A bench robot's first joint leans 28° from upright, and this part carries it above the base. Take the middle of the base's floor as datum, z up, with the joint leaning toward -x. The floor has four holes for M6 screws from below, at x ±34 and y ±8; the screws reach 10.5 mm above it. On top goes a 54 mm square plate. The middle of its underside lies at x 4.7, z 110.2, tilted 28° and rising toward +x. Four M5 screws come through it at ±16 along the slope and ±9 across, reaching 7.5 mm below it. Four more M3 screw heads sit in its underside at ±22.5 both ways, in Ø6.4 recesses, and must stay within reach of a straight key from below. The arm's second joint, square to the first, bends the part with up to 60 N m, and the first twists it with up to 60 N m. Indoors, dry; 20 a year.

The part joins a level face to a tilted one, with a key's way past it on both sides. A single upright plate does this, milled from 6061-T6 and left bare, with the threads in its edges drilled in a jig.

The plate is 32 mm thick. The M3 recesses begin 22.5 − 3.2 = 19.3 mm from the middle, so they lie 3.3 mm clear of each face and a key can pass. The foot is 90 mm wide, to take the M6 threads at ±34, and the head is 54 mm, like the plate on it.

A 66 × 38 mm slot through the middle removes about 190 g. It leaves legs of at least 11 and 19 mm. Bent across its thickness, the part sees 60,000 / (30 × 32² / 6) = 11.7 MPa there. Above the slot 18.7 mm remain, enough for M5 threads 10 mm deep with their drill points. Below it 19 mm remain for M6 threads of 12 mm.

The model, in build123d:

```python
"""Pedestal. Lies flat: y = 0 stands on the drum's floor, and the slanted head carries the foot plate."""

import math
from dataclasses import dataclass
from build123d import *

LEAN = 28  # J1 from upright, toward -x
FOOT = (0, 0, 131)  # middle of J1's rear face, from the base's underside, which lies DRUM_FLOOR below its floor
PITCH = {2: 0.4, 2.5: 0.45, 3: 0.5, 4: 0.7, 5: 0.8, 6: 1, 16: 1.5}
PRESS = 0.02


@dataclass(frozen=True)
class Module:
    """A servo module. Its axis is z and the horn's face is z = 0; sizes that end in _z are depths behind that face."""

    name: str
    side: float  # square case
    room_r: float  # corner radius of the room inside it
    corner: float  # corner screws and side rows, from the axis
    screw: float  # thread of horn, corners and side rows
    first_hole: float  # depth of the first tapped side hole
    neck: float
    horn_d: float
    horn_t: float
    pilot: float
    bolt_circle: float
    bearing: tuple  # crossed roller bearing: bore, outside, width
    flange: float  # carrier flange and horn boss, which clamp its inner ring
    pin_circle: float  # rollers of the pin ring
    pin_r: float
    pin_l: float
    throw: float  # of the eccentric
    disc_t: float
    disc_gaps: tuple  # beside the pair of discs, and between them
    rollers: tuple  # round a cam: its track, the disc's bore, and how many
    posts: int  # output pins
    post_circle: float
    post_d: float
    shaft_front: tuple  # the eccentric shaft's bearings, needle cups in the large module and ball bearings in the small: bore, outside, width
    shaft_rear: tuple
    rod_bore: float  # through the eccentric shaft
    wall: float  # in front of the gear room
    gear_room: float  # behind the output gear
    inner_screw: float  # thread through carrier and pin ring
    hub_circle: float
    hub_sink: float
    hub_pins: tuple  # spring pins between horn and carrier: diameter, length, and how many
    ring_circle: float
    ring_screws: int
    ring_sink: float
    case_dowel: tuple  # two align case and gear case, and take the joint's reaction: diameter and length
    case_dowel_at: tuple
    gear_module: float  # second spur stage
    gear_t: float
    lay_teeth: int
    wheel_teeth: int  # first spur stage
    gear_bores: tuple  # of the output gear and of the lay wheel
    lay_front: tuple  # the layshaft's bearings: bore, outside, width
    lay_rear: tuple
    motor_x: float
    motor_d: float
    idler_bearing: tuple  # bore, outside, width
    idler_d: float
    window: float  # width of the opening for the sockets
    socket: tuple  # one for the lead that comes in, and one for the lead that goes on: length, width, height
    socket_at: tuple  # the middle of its mouth on the driver board
    inner_sockets: tuple  # under that board: for the motor's power, its sensors, and the angle board
    ledge: tuple  # the driver board's screws
    lead_h: float  # of the harness above the case, and each of its two leads from the middle
    lead_y: float

    room = property(lambda m: m.side - 2 * CASE_WALL)
    bearing_z = property(lambda m: m.horn_t + HORN_BOSS)
    flange_z = property(lambda m: m.bearing_z + m.bearing[2])
    lobes_z = property(lambda m: m.flange_z + CARRIER_T)
    lobes_h = property(lambda m: 2 * m.disc_t + 2 * m.disc_gaps[0] + m.disc_gaps[1])
    post_l = property(lambda m: m.lobes_h - 2 * m.disc_gaps[0])
    wall_z = property(lambda m: m.lobes_z + m.lobes_h)
    neck_z = property(lambda m: m.wall_z + SPIGOT_H)
    room_z = property(lambda m: m.wall_z + m.wall)
    wheel_z = property(lambda m: m.room_z + m.gear_t + 2 * GEAR_GAP)
    case_z = property(lambda m: m.room_z + m.gear_t + m.gear_room)
    motor_z = property(lambda m: m.case_z + MOTOR_PLATE)
    lip = property(lambda m: m.flange + 2 * SEAL_GLAND)  # bore of the faces that clamp the outer ring; the output seal runs in it
    ring_seat = property(lambda m: m.pin_circle + 2 * m.pin_r + 0.2)
    ring_bore = property(lambda m: m.pin_circle - 2 * m.pin_r + 4 * m.throw + 0.2)  # clears the discs, and leaves the rollers captive
    shoulder = property(lambda m: m.idler_bearing[0] + 2)  # of the rear stub; it is the pilot of a roll joint
    front_seat = property(lambda m: m.shaft_front[1] - (PRESS if m is LARGE else 0))
    rear_seat = property(lambda m: m.shaft_rear[1] - (PRESS if m is LARGE else 0))
    hub_bore = property(lambda m: m.shaft_front[1] - 2)  # through the carrier; the horn's spigot centres in it
    hub_z = property(lambda m: m.lobes_z - m.shaft_front[2] - END_PLAY)  # the end of that spigot
    dish = property(lambda m: max(m.shaft_rear[2] - m.wall, 0))  # how far the rear bearing's boss reaches into the output gear
    tail = property(lambda m: m.gear_bores[0] + (GEAR_PRESS if m is LARGE else PRESS))  # of the eccentric shaft, in that gear
    rod_z = property(lambda m: m.case_z - MAGNET_GAP - MAGNET[1])  # the rear end of the angle rod
    stub_z = property(lambda m: IDLER_GAP + m.horn_t + PILOT_H - m.idler_bearing[2])

    @property
    def lay_at(self):
        """Where the layshaft stands: in mesh with both the output gear and the motor's pinion."""
        a = self.gear_module * (self.lay_teeth + OUTPUT_TEETH) / 2
        b = PINION_MODULE * (PINION_TEETH + self.wheel_teeth) / 2
        x = (a * a - b * b + self.motor_x**2) / (2 * self.motor_x)
        return x, math.sqrt(a * a - x * x)

    @property
    def ratio(self):
        return (RING_PINS - 1) * OUTPUT_TEETH / self.lay_teeth * self.wheel_teeth / PINION_TEETH


CASE_WALL = 2.5
MOTOR_PLATE = 3.2
PILOT_H = 2
HORN_BOSS = 2
SPIGOT_H = 1
CARRIER_T = 3.5
END_PLAY = 0.3  # of a bearing that floats in its seat, and of the ring's rollers
SEAL_GLAND = 0.8
RING_PINS = 26
GEAR_PRESS = 0.03
OUTPUT_TEETH = 65
PINION_TEETH = 17
PINION_MODULE = 0.3
GEAR_GAP = 0.3
MAGNET = (4, 1.5)
MAGNET_GAP = 2.5
IDLER_GAP = 0.5
LARGE = Module("Large", side=54, room_r=16, corner=22.5, screw=3, first_hole=57, neck=53, horn_d=52, horn_t=5, pilot=24, bolt_circle=38,
               bearing=(25, 41, 8), flange=32, pin_circle=40, pin_r=1.5, pin_l=11.8, throw=0.5, disc_t=5.8, disc_gaps=(0.3, 0.3), rollers=(11.2, 16.2, 17),
               posts=8, post_circle=25.6, post_d=6, shaft_front=(6, 10, 9), shaft_rear=(8, 12, 8), rod_bore=2.5, wall=5, gear_room=5.2,
               inner_screw=2.5, hub_circle=17, hub_sink=4, hub_pins=(4, 12, 4), ring_circle=47.4, ring_screws=8, ring_sink=0, case_dowel=(3, 8), case_dowel_at=(24.4, 18.3),
               gear_module=0.4, gear_t=5.6, lay_teeth=13, wheel_teeth=68, gear_bores=(7.5, 3.8), lay_front=(4, 11, 4), lay_rear=(3, 8, 4),
               motor_x=-9, motor_d=30, idler_bearing=(10, 19, 5), idler_d=46, window=31, socket=(9, 13.8, 5.2), socket_at=(26.5, 7.5),
               inner_sockets=((9, 0), (18.9, -7.5), (18.9, 7.5)), ledge=(0, 20), lead_h=13, lead_y=7.5)
DRUM_FLOOR = 12
FOOT_T = 10
FOOT_SCREWS = (16, 9)
PEDESTAL_T, PEDESTAL_W, PEDESTAL_SCREWS = 32, 90, (34, 8)
DOWN = (Align.CENTER, Align.CENTER, Align.MAX)
THROUGH = 300


def polar(r, angle):
    return r * math.cos(math.radians(angle)), r * math.sin(math.radians(angle))


def corners(x, y):
    return [(x, y), (-x, y), (-x, -y), (x, -y)]


def facing(way, *points):
    """Places on a face that looks toward way: holes go in against it, screws come from it."""
    return [Location(Plane(origin=p, z_dir=way)) for p in points]


def hole(places, d, depth=THROUGH):
    with Locations(*places):
        Cylinder(d / 2, depth, align=DOWN, mode=Mode.SUBTRACT)


def tapped(places, d, depth):
    """A blind thread, with the tap drill's hole below it."""
    hole(places, d, depth)
    hole(places, d - PITCH[d], depth + 2 * PITCH[d])


STRUT = Pos(*FOOT) * Rot(0, -LEAN, 0)  # J1's rear face; z is its axis

at = lambda x, z=0: ((p := (STRUT * Pos(x, 0, -FOOT_T - z)).position).X, p.Z - DRUM_FLOOR)
half = LARGE.side / 2
with BuildPart() as pedestal:
    with BuildSketch():
        Polygon((-PEDESTAL_W / 2, 0), (PEDESTAL_W / 2, 0), (PEDESTAL_W / 2, 20), at(half, 16), at(half), at(-half), (-PEDESTAL_W / 2, 20), align=None)
        with Locations((2, 52)):
            SlotOverall(66, 38, rotation=90, mode=Mode.SUBTRACT)
    extrude(amount=PEDESTAL_T / 2, both=True)
    tapped(facing((0, -1, 0), *[(x, 0, z) for x, z in corners(*PEDESTAL_SCREWS)]), 6, 12)
    tapped(facing((*polar(1, 90 + LEAN), 0), *[(*at(x), z) for x, z in corners(*FOOT_SCREWS)]), 5, 10)

result = pedestal.part
```
